This part holds a drive wheel's axle in line with its gearmotor, on a small indoor robot. 400 a year. The datum is the outer face of a 6 mm steel plate; distances run outward along the axle.

The plate has a 40.2 mm hole and four M4 threads on a 55 mm circle. The gearmotor is on the plate's far side, at −6 mm, and its 34 mm pilot stands 4 mm into the hole. A 30 mm coupling lies from 1 to 41 mm; its set screws, at 9.5 and 34 mm, must be reached with a key once all is assembled.

Two 6002 bearings (15 × 32 × 9) lie at 46 to 55 and 61 to 70 mm, with a loose spacer between them. They go in from the wheel's end and must be held there. The wheel's disc starts at 76 mm and its rim is 130 mm across inside. The tread's middle is at 60 mm and may carry 245 N.

Motor and axle have to share one centre line, so the pilot's seat (34 H7) and the bearings' seat (32 H7) belong in one turned piece. I use 6061-T6, as the load is small: 245 N at 60 mm is 14.7 N m, about 2 MPa in the 46/34 mm barrel.

The 34 mm bore runs on past the pilot and clears the coupling by 2 mm all round. A 28 mm lip, 3 mm long, stops the inner bearing. A circlip in a 33.7 mm groove holds the outer one, and the barrel ends at 74 mm, 2 mm short of the wheel.

A 40 mm spigot centres the housing in the plate. The 64 mm flange, 6.5 mm thick, takes four 4.5 mm holes; the screw heads clear the barrel by 1 mm. Two 5 mm holes in the barrel's side let a key reach the set screws.

The bearing end is turned first and the piece is then held there, which keeps the two ends in line.

The part in build123d (millimetres):

```python
"""Bearing housing. z runs outward along the axle from the robot's middle; the brief's datum, the plate's outer face, is at z = 110."""

import math
from build123d import *

CLEAR = {3: 3.4, 4: 4.5, 5: 5.5, 6: 6.6, 8: 9}  # clearance holes, ISO 273 medium
LOW = (Align.CENTER, Align.CENTER, Align.MIN)
CUT = Mode.SUBTRACT
UP = (0, 0, 1)
SWING_T = 6
MOTOR_X = 104
MOTOR_PILOT = 34
SWING_X = MOTOR_X + SWING_T  # the steel plate's outer face
KEY_X = (119.5, 144)  # keys and set screws of the coupling
BEARING_D = 32
BEARING_W = 9
SPACER_L = 6
BEARING_X = (156, 156 + BEARING_W + SPACER_L)
CIRCLIP_X = BEARING_X[1] + BEARING_W
HOUSING_D, HOUSING_SPIGOT, HOUSING_FLANGE, HOUSING_FLANGE_T, HOUSING_PCD = 46, 40, 64, 6.5, 55


def half_section(points):
    """The half section of a turned piece, from (radius, z) corners."""
    return Face(Wire.make_polygon([(r, 0, z) for r, z in points]))


def facing(point, way):
    """A place at point whose z points that way."""
    way = Vector(way).normalized()
    return Location(Plane(point, x_dir=(1, 0, 0) if abs(way.Z) > 0.99 else Vector(UP).cross(way), z_dir=way))


def polar(radius, count, start=0):
    return [(radius * math.cos(a), radius * math.sin(a)) for a in (math.radians(start + 360 * k / count) for k in range(count))]


HOUSING_HOLES = polar(HOUSING_PCD / 2, 4, 45)
HOUSING_START, HOUSING_END, FLANGE_FACE = MOTOR_X + 0.5, CIRCLIP_X + 4, SWING_X + HOUSING_FLANGE_T
HOUSING = [(HOUSING_SPIGOT / 2 - 0.5, HOUSING_START), (HOUSING_SPIGOT / 2, HOUSING_START + 0.5), (HOUSING_SPIGOT / 2, SWING_X), (HOUSING_FLANGE / 2 - 0.5, SWING_X), (HOUSING_FLANGE / 2, SWING_X + 0.5),
           (HOUSING_FLANGE / 2, FLANGE_FACE - 0.5), (HOUSING_FLANGE / 2 - 0.5, FLANGE_FACE), (HOUSING_D / 2, FLANGE_FACE), (HOUSING_D / 2, HOUSING_END - 1), (HOUSING_D / 2 - 1, HOUSING_END)]
HOUSING_BORE = [(MOTOR_PILOT / 2 + 0.5, HOUSING_START), (MOTOR_PILOT / 2, HOUSING_START + 0.5), (MOTOR_PILOT / 2, BEARING_X[0] - 3), (BEARING_D / 2 - 2, BEARING_X[0] - 3), (BEARING_D / 2 - 2, BEARING_X[0]),
                (BEARING_D / 2, BEARING_X[0]), (BEARING_D / 2, HOUSING_END - 0.8), (BEARING_D / 2 + 0.8, HOUSING_END)]  # the seat of the gearmotor's pilot is 34 H7, that of two 6002 bearings 32 H7
CIRCLIP_GROOVE = (33.7, 1.3)  # DIN 472, size 32
KEY_HOLE = 5

with BuildPart() as housing:
    revolve(half_section(HOUSING + HOUSING_BORE[::-1]), Axis.Z)
    with Locations((0, 0, CIRCLIP_X)):
        Cylinder(CIRCLIP_GROOVE[0] / 2, CIRCLIP_GROOVE[1], align=LOW, mode=CUT)
    with Locations(*[(x, y, SWING_X) for x, y in HOUSING_HOLES]):
        Cylinder(CLEAR[4] / 2, HOUSING_FLANGE_T, align=LOW, mode=CUT)
    with Locations(*[facing((0, 0, z), (1, 0, 0)) for z in KEY_X]):  # a key reaches the coupling's set screws
        Cylinder(KEY_HOLE / 2, HOUSING_D, align=LOW, mode=CUT)

result = housing.part
```
